This wall divides the electronics chamber from the drive chamber of a welded flameproof hull, and either side may be tested alone at 10 bar. It fills an opening 434 mm wide and 197 mm high between floor and top flange, and straddles two floor ribs, 10 mm thick and 46 mm high, that stand 75 mm either side of the centreline. Eight cables cross it through flameproof glands, two with M20 x 1.5 threads and six with M16 x 1.5, whose hexagons are up to 24 mm across flats; the year's run is 40.

With pressure on one side only, the wall acts as a strip 197 mm high, fixed at floor and flange. In 8 mm S355 that gives 0.5 x (197/8)² = 303 MPa, under the 355 yield; 6 mm would give 539.

The plate is laser-cut to the full opening and welded all round. Two notches, 10.6 mm wide and 46 high, pass the ribs with 0.3 mm a side, which the weld closes.

All eight glands stand in one row, 41 mm below the flange. There the bending of a fixed strip passes through zero, so the holes cost little strength. Their pitch of 36 mm leaves 8 mm between the largest hexagons, corner to corner. The threads are cut straight into the plate, whose full 8 mm serves as their flame path. That is also the least that a flameproof thread may have in chambers of this size, and ordinary 8 mm plate may come 0.5 mm thin. So the plate must be ordered with no minus tolerance (EN 10029 class C), and the threads are only deburred, not countersunk.

The model, in OpenSCAD:

```openscad
// Rear bulkhead. x: across the hull from its centreline, y: up from the ground, which lies 128 mm below the wall's lower edge, z: through the plate from its middle.

$fn = 96;

hull_x = 225;
side_t = 8;
floor_t = 6;
bulkhead_t = 8;
belly = 122;
flange_z = 325;
inner_x = hull_x - side_t;
floor_z = belly + floor_t;
keel_x = 75;
keel_t = 10;
keel_high = 46;
gland_pitch = 36;
gland_level = 284;

// Each gland's thread, by its cable.
rear_glands = [
    16, // converter
    20, // minus
    20, // plus
    16, // drivers
    16, // torque off
    16, // right brake
    16, // contactor
    16  // left brake
];

module gland_threads(row, level) {
    for (k = [0 : len(row) - 1])
        translate([gland_pitch * (k - (len(row) - 1) / 2), level])
            circle(d = row[k]);
}

module keel_slots(keel) {
    for (s = [-1, 1])
        translate([s * keel_x, floor_z])
            square([keel_t + 0.6, 2 * keel], center = true);
}

module rear_bulkhead() {
    linear_extrude(height = bulkhead_t, center = true)
        difference() {
            translate([-inner_x, floor_z])
                square([2 * inner_x, flange_z - floor_z]);
            keel_slots(keel_high);
            gland_threads(rear_glands, gland_level);
        }
}

rear_bulkhead();
```
